This screw clamps a copper core in a plug's brass terminal. The terminal is a 10 mm barrel with a central 5 mm bore, tapped M4 x 0.7 through one wall only. The screw must press cores from 2.5 to 10 mm² against the far wall of the bore, and back out far enough to leave the bore clear.

Measured from the barrel's axis, retaining lips stand 13.2 mm out, and the screw must stay behind them when fully open. The channel under the lips is 6.2 mm wide at its narrowest; the gap between them narrows to 4.2 mm and admits a 4 mm flat blade. A second screw sits 7 mm away along the barrel.

Tightening torque is 0.8 N·m, indoors or on damp building sites. Each plug takes eight, so plan for 1.6 million a year.

The travel sets the length. To reach the bore's far wall with its head still off the barrel, the shank must exceed 2.5 + 5 = 7.5 mm. At 8.4 mm the head stops 0.9 mm clear. Fully open, with the tip level with the near side of the bore, the head's top is 8.4 + 2.5 + 2.2 = 13.1 mm from the axis, just under the lips.

The head is 6 mm wide, so it cannot pass the lips, and 2.2 mm high with a slot 1 mm wide and 1 mm deep. The tip is domed to the bore's 2.5 mm radius, so it meets the far wall over its full width and leaves only two slivers of about 1 mm² each beside it.

That tip rules out a catalogue screw, but 1.6 million a year pays for heading tools. The screw is headed from 23MnB4, slotted, thread rolled, hardened to class 8.8 and zinc plated against damp.

The part in OpenSCAD (millimetres):

```openscad
// Terminal screw.

$fn = 96;

EDGE = 0.5;
WIRE_BORE = 5;
SCREW_D = 4;
SCREW_L = 8.4;
HEAD_D = 6;
HEAD_H = 2.2;
SLOT_W = 1;
SLOT_DEPTH = 1;

eps = 0.01;

// The tip is domed to the wire bore, and can reach its floor
module section() {
    shank = SCREW_D / 2;
    dome_r = WIRE_BORE / 2;
    dome_angle = asin(shank / dome_r);
    steps = 24;

    polygon(concat(
        [for (i = [0 : steps])
            let (a = dome_angle * i / steps)
            [dome_r * sin(a), dome_r - SCREW_L - dome_r * cos(a)]],
        [
            [shank, 0],
            [HEAD_D / 2, 0],
            [HEAD_D / 2, HEAD_H - EDGE],
            [HEAD_D / 2 - EDGE, HEAD_H],
            [0, HEAD_H]
        ]
    ));
}

module screw() {
    difference() {
        rotate_extrude() section();
        translate([0, 0, HEAD_H])
            cube([HEAD_D + 2 * eps, SLOT_W, 2 * SLOT_DEPTH], center = true);
    }
}

screw();
```
